- Holds 25 L of pesticide or fertiliser on a spraying drone, in sun; 200 a year.
- Datum: aircraft's middle at floor level; x right, y rear, z up, mm.
- Rests on four saddles, 16 x 26, tops at z 319, at (±110, ±228.5); a vertical M5 bolt passes through each, and above it runs in an aluminium sleeve, 10 across and 30 long, under a 15 mm washer.
- Polyethylene fittings are welded on: filler neck, pilot 80, flange 96, at (0, -272, 478); outlet, pilot 30, flange 42, facing down at (0, 0, 80); float boss, pilot 22, flange 34, at the rear, z 150.
- Each side carries a pump at z 196 on four 22 mm weld bosses, spaced 40 level by 62 up the wall.
- A battery bay fills |x| < 43, y > -63, z > 302. On the right the pack's socket block reaches x 81 behind y 160, z 370 to 481; its plug stands in front of it from y 136, z 435 to 481.
- Folded nozzles, 28 across, hang to z 350 at (-154, 233) and (154, -233), and may droop 12.
- Touchdown: 400 N a saddle.

The fittings are polyethylene and must weld on, so the tank is HDPE too, which also stands the chemicals. Plain HDPE turns brittle in the sun, so the powder must be a UV-stabilised grade. At 200 a year I mould it rotationally: one seamless hollow piece from a cheap mould, with a 3 mm wall and rounded edges that the powder can fill.

The lower walls slope in from all sides to the outlet, so the liquid runs toward it. Only the floors of the ears and of two small bulges in front, at z 100 and 262, are level; they keep a film, so the tank must be rinsed after use. The flat lower walls on the left and right take the pump bosses, welded on unbroken wall. A channel 100 wide with its floor at z 299 clears the battery bay, and a slanting neck brings the filler out in front. The pack's socket block and its plug stand about 8 mm behind the rear wall, and the right rear ear begins at x 84, only 3 mm beside the block.

Four hollow ears, 30 high, lie on the saddles. The bolts pass in their sleeves through moulded tunnels of 10.6 mm, so they never meet the liquid, and the sleeves take the clamping that would crush a hollow ear. In plan each ear narrows from 84 to 40 mm toward its tip, which keeps it inboard of the drooping nozzles. Only the three openings, 80, 30 and 22 mm, are cut afterwards.

CAD program (CadQuery, mm):

```python
"""Tank."""

import math
import cadquery as cq

FOOT_XY, SKID_Z, LEG_TILT = 350, 18, 31
RAIL_Z = 304
TILT = math.radians(LEG_TILT)
FOOT_R = FOOT_XY * math.sqrt(2)
RAIL_T = (RAIL_Z - SKID_Z) / math.cos(TILT)  # along a sloping leg of the landing gear, which sets how far out the saddles stand
RAIL_XY = (FOOT_R - RAIL_T * math.sin(TILT)) / math.sqrt(2)
SADDLE_X = 110
SADDLE_UP = 15
TANK_WALL, TANK_EDGE, TANK_BLEND = 3, 10, 4
TANK_ROWS = [(80, 28, 28), (110, 60, 48), (292, 228, 152), (378, 223, 152), (450, 211, 122)]  # height, half width, half depth
NECK_W, NECK_TOP = 124, 478
NECK_SIDE = [(-92, 420), (-132, 302), (-335, 438), (-330, NECK_TOP), (-205, NECK_TOP)]
FILLER_Y = -272
FILLER_TOP = 503
FILLER_HOLE = 80
SPOUT_HOLE = 30
EAR_FROM, EAR_TO, EAR_H, EAR_OUT, EAR_FLAT, EAR_ROOT = 84, 168, 30, 248, 34, (125, 412)  # the tank lies on its saddles by these wedges
EAR_TIP_W, EAR_TAPER_FROM = 40, 160  # each ear narrows toward its tip, out of the way of a folded arm's nozzle
EAR_Z = RAIL_Z + SADDLE_UP
TUNNEL_EDGE, TUNNEL_FILLET = 0.5, 2.5  # outside and inside the tank
TUNNEL_D = 10.6
TANK_STEP = [(402, 222), (416, 213)]  # height and half width, where the sides step in
SUMP_W, SUMP_L, SUMP_LOW, SUMP_HIGH = 92, 132, 100, 170
LEDGE_W, LEDGE_Z, LEDGE_Y, DIMPLE_X, DIMPLE_Z, DIMPLE_D = 116, 262, 154, 37, 280, 8  # the pad for a radar, with its two marks
CREASE_R, CREASE_DEEP, CREASE_ZS = 12, 2.5, (150, 240)  # stiffens the front of the cone
BAY_W, BAY_FRONT, BAY_FLOOR = 100, -80, 299  # channel for the flight pack
FLOAT_Z = 150
FLOAT_HOLE = 22


def drill(part, holes):
    for at, along, d, depth in holes:
        along = cq.Vector(along)
        start = cq.Plane(cq.Vector(at) - along * 0.5, normal=along)
        part = part.cut(cq.Workplane(start).circle(d / 2).extrude(depth + 0.5 - 0.3 * d))
    return part


def creases(part):
    """The edges where two faces meet at an angle."""
    sharp = []
    for edge in part.Edges():
        point = edge.positionAt(0.43)
        n = [face.normalAt(point) for face in edge.ancestors(part, "Face").Faces()]
        if len(n) == 2 and math.degrees(n[0].getAngle(n[1])) > 2:
            sharp.append(edge)
    return sharp


def on_cone(z):
    """The plane of the tank's sloping bottom at that height, at the rear; its x runs level."""
    (z0, _, low), (z1, _, high) = TANK_ROWS[1:3]
    slope = (high - low) / (z1 - z0)
    return cq.Plane((0, low + slope * (z - z0), z), xDir=(1, 0, 0), normal=(0, 1, -slope))


EAR_BOLTS = [(x, y, EAR_Z) for y in (-RAIL_XY, RAIL_XY) for x in (-SADDLE_X, SADDLE_X)]
TANK_HOLES = [  # start, direction, diameter, depth
    ((0, FILLER_Y, NECK_TOP), (0, 0, -1), FILLER_HOLE, 30),
    ((0, 0, TANK_ROWS[0][0]), (0, 0, 1), SPOUT_HOLE, 14),
    (on_cone(FLOAT_Z).origin, on_cone(FLOAT_Z).zDir * -1, FLOAT_HOLE, TANK_WALL + 9),
]


def padded(views, inset):
    """What the outlines enclose, with every edge rounded, `inset` inside the tank's skin."""
    first, second = (
        cq.Workplane(plane).polyline(points).close().offset2D(-TANK_EDGE, "intersection").extrude(600, both=True)
        for points, plane in views
    )
    block = first.intersect(second).solids().val()
    shells = block.shell([], TANK_EDGE - inset).Shells()
    outer = max(shells, key=lambda s: s.Area())
    return cq.Workplane(obj=cq.Solid.makeSolid(outer))


def between(low, high, half):
    return [(low, -half), (high, -half), (high, half), (low, half)]


def tank_body(inset=0):
    view = lambda rows, k: [(row[k], row[0]) for row in rows] + [(-row[k], row[0]) for row in rows[::-1]]
    ear = [(EAR_OUT, EAR_Z), (EAR_OUT, EAR_Z + EAR_H), (EAR_OUT - EAR_FLAT, EAR_Z + EAR_H), EAR_ROOT]
    ear_side = ear + [(-y, z) for y, z in ear[::-1]]
    taper = [(EAR_TO, EAR_TAPER_FROM), (EAR_FROM + EAR_TIP_W, EAR_OUT), (EAR_FROM, EAR_OUT)]
    ear_plans = [[(s * x, s * y) for x, y in taper + [(x, -y) for x, y in taper[::-1]]] for s in (-1, 1)]
    bay_side = [(BAY_FRONT, BAY_FLOOR), (EAR_OUT, BAY_FLOOR), (EAR_OUT, FILLER_TOP), (BAY_FRONT, FILLER_TOP)]
    sump_side = [(-SUMP_L / 2, SUMP_LOW), (0, SUMP_LOW), (0, SUMP_HIGH), (-SUMP_L / 2, SUMP_HIGH)]
    ledge_side = [(-LEDGE_Y, LEDGE_Z), (-LEDGE_Y / 2, LEDGE_Z), (-LEDGE_Y / 2, EAR_Z + EAR_H), (-LEDGE_Y, EAR_Z + EAR_H)]
    bulges = ((NECK_SIDE[::-1], between(-NECK_W / 2, NECK_W / 2, 500)), *((ear_side, plan) for plan in ear_plans),
              (sump_side, between(-SUMP_W / 2, SUMP_W / 2, 500)), (ledge_side, between(-LEDGE_W / 2, LEDGE_W / 2, 500)))

    body = padded([(view([*TANK_ROWS[:-1], *TANK_STEP, TANK_ROWS[-1]], 1), "XZ"), (view(TANK_ROWS, 2), "YZ")], inset)
    body = body.cut(padded([(bay_side, "YZ"), (between(-BAY_W / 2, BAY_W / 2, 500), "XY")], -inset))
    body = body.newObject(creases(body.val())).fillet(TANK_EDGE - 2 - inset)
    pads = [padded([(side, "YZ"), (plan, "XY")], inset).val() for side, plan in bulges]
    body = body.union(cq.Workplane().newObject(pads))
    body = body.newObject(creases(body.val())).fillet(TANK_BLEND + inset)

    ends = []
    for z in CREASE_ZS:
        cone = on_cone(z)
        p = cone.origin + cone.zDir * (CREASE_R - CREASE_DEEP)
        ends.append(cq.Vector(-p.x, -p.y, p.z))
    low, high = ends
    half, r = (high - low).Length / 2, CREASE_R + inset
    k = r * math.sqrt(0.5)
    groove = (
        cq.Workplane(cq.Plane((low + high) * 0.5, xDir=high - low, normal=(1, 0, 0)))
        .moveTo(-half - r, 0)
        .threePointArc((-half - k, -k), (-half, -r))
        .lineTo(half, -r)
        .threePointArc((half + k, -k), (half + r, 0))
        .close()
        .revolve(360, (0, 0, 0), (1, 0, 0))
    )
    body = body.cut(groove)

    dimples = [(x, -LEDGE_Y - DIMPLE_D + 1, DIMPLE_Z) for x in (-DIMPLE_X, DIMPLE_X)]
    body = body.cut(cq.Workplane().pushPoints(dimples).sphere(DIMPLE_D + inset))

    tunnel_r = TUNNEL_D / 2 + inset
    body = body.cut(cq.Workplane().pushPoints(EAR_BOLTS).circle(tunnel_r).extrude(EAR_H))
    return (
        body.edges("%CIRCLE")
        .filter(lambda e: abs(e.radius() - tunnel_r) < 0.01 and abs(abs(e.Center().y) - RAIL_XY) < 1)
        .fillet(TUNNEL_FILLET if inset else TUNNEL_EDGE)
    )


tank = tank_body().cut(tank_body(TANK_WALL))
result = drill(tank, TANK_HOLES)
```
